- Needed: the moving table of a ball screw stage, 500 a year
- Datum: screw axis, midway along the table
- Tool face 11.5 above the axis, 60 wide; tools use four M3 screws on a 30 mm square
- Four guide blocks, 17 wide x 21.5 long, centres 53 along x 43 across, tops 4.5 above the axis; each has four M2 threads, 8 along x 12 across
- Ball nut: body 20 x 28, then a nose M15 x 1, 8.5 long; entered and turned from the idle end, its middle 23 mm toward that end; locked by a 3 mm long M3 set screw from below
- Dust ring, 15 x 3, at the drive end
- Trough below: 30 wide, floor 14 under the axis
- Sensor flag: two M2.5 screws, 8 apart, either edge
- Thrust 890 N; 6,760 N on the face; end bumpers strike the end faces
- The table must be able to centre itself on the screw at assembly

The height leaves 7 mm between block tops and tool face, and the deck uses all of it. It is milled from 6061-T6 bar, with the four block pads finished at one height so that the blocks aren't twisted.

The boss is 25.9 wide, filling the 26 mm between the blocks, and reaches 13 below the axis, 1 mm above the trough's floor. The nut's bore is 20 x 31.5, which sinks the nut by 3.5 mm. It leaves 1.5 mm of metal under the tool face and 3 mm below, enough for the set screw's length. The M15 thread follows, then a 14 mm passage for the screw.

At 81 mm long, the deck ends 3.25 beyond the blocks, so it meets the bumpers first. It needs that lead: the bumpers also overlap the block ends below the deck, and give 1.5 mm at full thrust and up to 3 mm in a hard strike. A 76 mm deck would lead by only 0.75, and the rubber would press on the block seals. The nut's sink keeps its middle 23 mm toward the idle end. To keep the travel, base and screw must each be 5 mm longer than for a 76 mm table, the base 607 instead of 602; this is asked of their designers. Block screws have 0.2 mm of play a side at shank and head for centring, but sideways the boss meets the blocks after 0.05 mm. Only 0.4 mm of wall is left outside the outer counterbores. The thin deck bows when tools pull upward, which is its weak point.

CAD program (CadQuery, mm):

```python
"""Carriage."""

import cadquery as cq

WIDTH = 60
HEIGHT = 33
AXIS_Z = 21.5  # height of the screw
LEAD_IN = 0.3  # chamfer at the mouths of holes
PITCH = {2: 0.4, 2.5: 0.45, 3: 0.5}
CLEAR = {2: 2.4, 2.5: 2.9, 3: 3.4}
RUN_OUT = 2  # pitches drilled past a blind thread
RAIL_SPAN = 43
BLOCK_W = 17
BLOCK_HOLES = (8, 12)
BLOCK_SPAN = 53
CARRIAGE_L = 81  # ends 3.25 beyond the guide blocks, as the bumpers give up to 3
DECK_T = 7
DECK_TOP = HEIGHT - AXIS_Z
PAD = DECK_TOP - DECK_T
BOSS_W = RAIL_SPAN - BLOCK_W - 0.1  # a pilot between the blocks
BOSS_DEPTH = 13
BOSS_R = 8
DECK_SINK_D = 4.2  # the heads have as much play as the shanks, so that the carriage can centre itself on the screw
DECK_SINK = 3
PAYLOAD_SQUARE = 30
FLAG_SPAN = 8  # holes for the sensor flag
FLAG_THREAD = 5
NUT_SINK = 3.5  # the ball nut's rear face, under the carriage's idle end
NOSE_THREAD = 10  # for the ball nut's nose
DUST_RING_D = 15  # closes the bore at the drive end
DUST_RING_L = 3
NUT_D = 20
NUT_L = 28
NUT_SEAT = NUT_SINK + NUT_L  # depth of its bore in the carriage
NUT_X = NUT_SEAT - (NUT_L + CARRIAGE_L) / 2  # its middle and its set screw, from the middle of the carriage
NOSE_D = 15
NOSE_PITCH = 1


def grid(along, across):
    return [(i * along / 2, j * across / 2) for j in (-1, 1) for i in (-1, 1)]


BLOCKS = grid(BLOCK_SPAN, RAIL_SPAN)
BLOCK_SCREWS = [(x + i, y + j) for x, y in BLOCKS for i, j in grid(*BLOCK_HOLES)]


def core(d):
    return d - PITCH[d]


def drilled(d, depth):
    return depth + RUN_OUT * PITCH[d]


deck = cq.Workplane("XY", origin=(0, 0, PAD)).box(CARRIAGE_L, WIDTH, DECK_T, centered=(True, True, False))
carriage = (
    cq.Workplane("XY", origin=(0, 0, -BOSS_DEPTH))
    .box(CARRIAGE_L, BOSS_W, PAD + BOSS_DEPTH, centered=(True, True, False))
    .edges("|X and <Z")
    .fillet(BOSS_R)
    .union(deck)
)

carriage = (
    carriage.faces(">Z")
    .workplane(origin=(0, 0, 0))
    .pushPoints(BLOCK_SCREWS)
    .cboreHole(CLEAR[2], DECK_SINK_D, DECK_SINK, DECK_T)
    .faces(">Z")
    .workplane(origin=(0, 0, 0))
    .pushPoints(grid(PAYLOAD_SQUARE, PAYLOAD_SQUARE))
    .cskHole(3, 3 + 2 * LEAD_IN, 90, DECK_T)
)

for side in ("<Y", ">Y"):
    carriage = (
        carriage.faces(side)
        .workplane(origin=(0, 0, DECK_TOP - DECK_T / 2))
        .pushPoints([(-FLAG_SPAN / 2, 0), (FLAG_SPAN / 2, 0)])
        .cboreHole(core(2.5), 2.5, FLAG_THREAD, drilled(2.5, FLAG_THREAD))
    )

# the ball nut goes in from the idle end
carriage = (
    carriage.faces("<X")
    .workplane(origin=(0, 0, 0))
    .hole(NOSE_D - NOSE_PITCH)
    .faces("<X")
    .workplane(origin=(0, 0, 0))
    .hole(NOSE_D, NUT_SEAT + NOSE_THREAD)
    .faces("<X")
    .workplane(origin=(0, 0, 0))
    .cskHole(NUT_D, NUT_D + 2 * LEAD_IN, 90, NUT_SEAT)
    .faces(">X")
    .workplane(origin=(0, 0, 0))
    .cskHole(DUST_RING_D, DUST_RING_D + 2 * LEAD_IN, 90, DUST_RING_L)
    .faces("<Z")
    .workplane(origin=(NUT_X, 0, 0))
    .hole(3, BOSS_DEPTH)
)

result = carriage
```
